Inside a servo motor's rear cap, an optical encoder needs a carrier for its lamp and its circuit board. Heights are from the carrier's underside, angles about the shaft.
- Below: a flat spacer with a sleeve, 13.8 mm outside, that rises 1.8 mm and centres the carrier; M2 screws with 4 mm heads on a 32 mm circle at 0°, 120° and 240°
- Two 2.5 mm pins pass through at radius 16.3 mm, 104° and 224°, without touching
- LED: 4.7 mm wide, 5 mm high, at radius 10.3 mm, 90°; its leads run outward to radius 16 mm and up through the board; stray light must be screened
- Glass disc, 25 mm across, turns between 8.5 and 9.5 mm
- Board: underside at 11.5 mm, 2.4 mm holes on a 31.2 mm circle at 60°, 180° and 300°
- Room 39 mm across; up to 110 °C
- 20,000 a year

Lamp holder, screens and board supports in one piece mean one moulding, and 110 °C beside a precise optical path points to PPS-GF40.

The floor is a 37.5 mm disc, 2 mm thick, with a 14 mm hole over the sleeve. The LED stands on it in a ring 3 mm high with a 4.8 mm bore, open outward by a 3.6 mm slot for the leads. Its top is then at 7 mm, 1.5 mm under the disc.

Three pillars, 5.2 mm at the foot, rise to 11.5 mm and take thread-forming screws in 1.85 mm holes. They clear the turning disc by at least 0.5 mm. Each pillar stands in a curved screen that rises to 8 mm, 1 mm above the lamp; the screens break off at the M2 screws' heads and the pins.

Pin holes are 2.9 mm, so the pins locate the board and never the plastic. The underside is flat, and everything else draws upward.

The model, in FreeCAD:

```python
"""Encoder base."""

import math
import FreeCAD as App
import Part
from FreeCAD import Vector

MOULD_DRAFT, BORE_DRAFT = 1, 0.5
REAR_HOLE = 14
ENCODER_D = 37.5
BASE_T = 2
BASE_H = 11.5
BASE_WALL, BASE_WALL_H, BASE_WALL_SPAN = 1.7, 8, 76
BASE_PCD = 32
BASE_HOLE = 2.4
PILLAR_PCD, PILLAR_D, PILLAR_HOLE, PILLAR_ANGLE = 31.2, 5.2, 1.85, 60
TRACK_R = 10.3
LED_ANGLE = 90
LED_D = 4.7
LED_WALL = 1.3
LED_SLOT = 3.6
DOWEL = (2.5, 20)
DOWEL_R = 16.3
DOWEL_ANGLES = (104, 224)
CLEARANCE = {2: 2.4, 2.5: 2.9, 3: 3.4}


def polar(r, angle, z=0):
    return Vector(r * math.cos(math.radians(angle)), r * math.sin(math.radians(angle)), z)


def slope(angle):
    return math.tan(math.radians(angle))


def sector(radii, start, end, corner, z, inset=0):
    """A piece of a ring between two angles, with rounded corners, drawn at z and inset all round."""
    inner, outer = radii[0] + corner, radii[1] - corner  # radii to the corners' centres
    lean_in = math.degrees(math.asin(corner / inner))
    lean_out = math.degrees(math.asin(corner / outer))
    middle = (start + end) / 2

    # each corner's centre, then the angles where its arc starts and ends
    corners = [
        (polar(outer, start + lean_out, z), start - 90, start + lean_out),
        (polar(outer, end - lean_out, z), end - lean_out, end + 90),
        (polar(inner, end - lean_in, z), end + 90, end - lean_in + 180),
        (polar(inner, start + lean_in, z), start + lean_in + 180, start + 270),
    ]
    arcs = [[c + polar(corner - inset, a) for a in (a1, (a1 + a2) / 2, a2)] for c, a1, a2 in corners]
    a, b, c, d = arcs
    return Part.Wire([
        Part.Arc(*a).toShape(),
        Part.Arc(a[2], polar(radii[1] - inset, middle, z), b[0]).toShape(),
        Part.Arc(*b).toShape(),
        Part.LineSegment(b[2], c[0]).toShape(),
        Part.Arc(*c).toShape(),
        Part.Arc(c[2], polar(radii[0] + inset, middle, z), d[0]).toShape(),
        Part.Arc(*d).toShape(),
        Part.LineSegment(d[2], a[0]).toShape(),
    ])


def boss(d, start, end, angle, place):
    """A drafted round from start to end along z."""
    height = abs(end - start)
    way = Vector(0, 0, math.copysign(1, end - start))
    return Part.makeCone(d / 2, d / 2 - height * slope(angle), height, place + Vector(0, 0, start), way)


def hole(d, place):
    return Part.makeCylinder(d / 2, BASE_H, place)


DOWELS = [polar(DOWEL_R, a) for a in DOWEL_ANGLES]
PILLARS = [polar(PILLAR_PCD / 2, PILLAR_ANGLE + 120 * k) for k in range(3)]

base = Part.makeCylinder(ENCODER_D / 2, BASE_T)

added = []
for k in range(3):  # light screens and the pillars for the board
    middle = PILLAR_ANGLE + 120 * k
    radii = (ENCODER_D / 2 - 0.2 - BASE_WALL, ENCODER_D / 2 - 0.2)
    start, end = middle - BASE_WALL_SPAN / 2, middle + BASE_WALL_SPAN / 2
    inset = (BASE_WALL_H - BASE_T) * slope(MOULD_DRAFT)
    foot = sector(radii, start, end, 0.5, BASE_T)
    top = sector(radii, start, end, 0.5, BASE_WALL_H, inset)
    added.append(Part.makeLoft([foot, top], True, True))
    added.append(boss(PILLAR_D, BASE_T, BASE_H, MOULD_DRAFT, PILLARS[k]))

# the LED's holder, open toward its leads
holder = Part.makeCylinder(LED_D / 2 + 0.05 + LED_WALL, 3)
holder = holder.cut(Part.makeCylinder(LED_D / 2 + 0.05, 3))
holder = holder.cut(Part.makeBox(LED_D, LED_SLOT, 3, Vector(0, -LED_SLOT / 2, 0)))
holder.Placement = App.Placement(polar(TRACK_R, LED_ANGLE, BASE_T), App.Rotation(Vector(0, 0, 1), LED_ANGLE))
added.append(holder)

base = base.multiFuse(added).removeSplitter()

holes = [hole(REAR_HOLE, Vector(0, 0, 0))]
holes += [hole(BASE_HOLE, polar(BASE_PCD / 2, 120 * k)) for k in range(3)]
holes += [hole(CLEARANCE[DOWEL[0]], p) for p in DOWELS]
holes += [boss(PILLAR_HOLE, BASE_H, 0, BORE_DRAFT, p) for p in PILLARS]
for h in holes:
    base = base.cut(h)

result = base.removeSplitter()
Part.show(result)
```
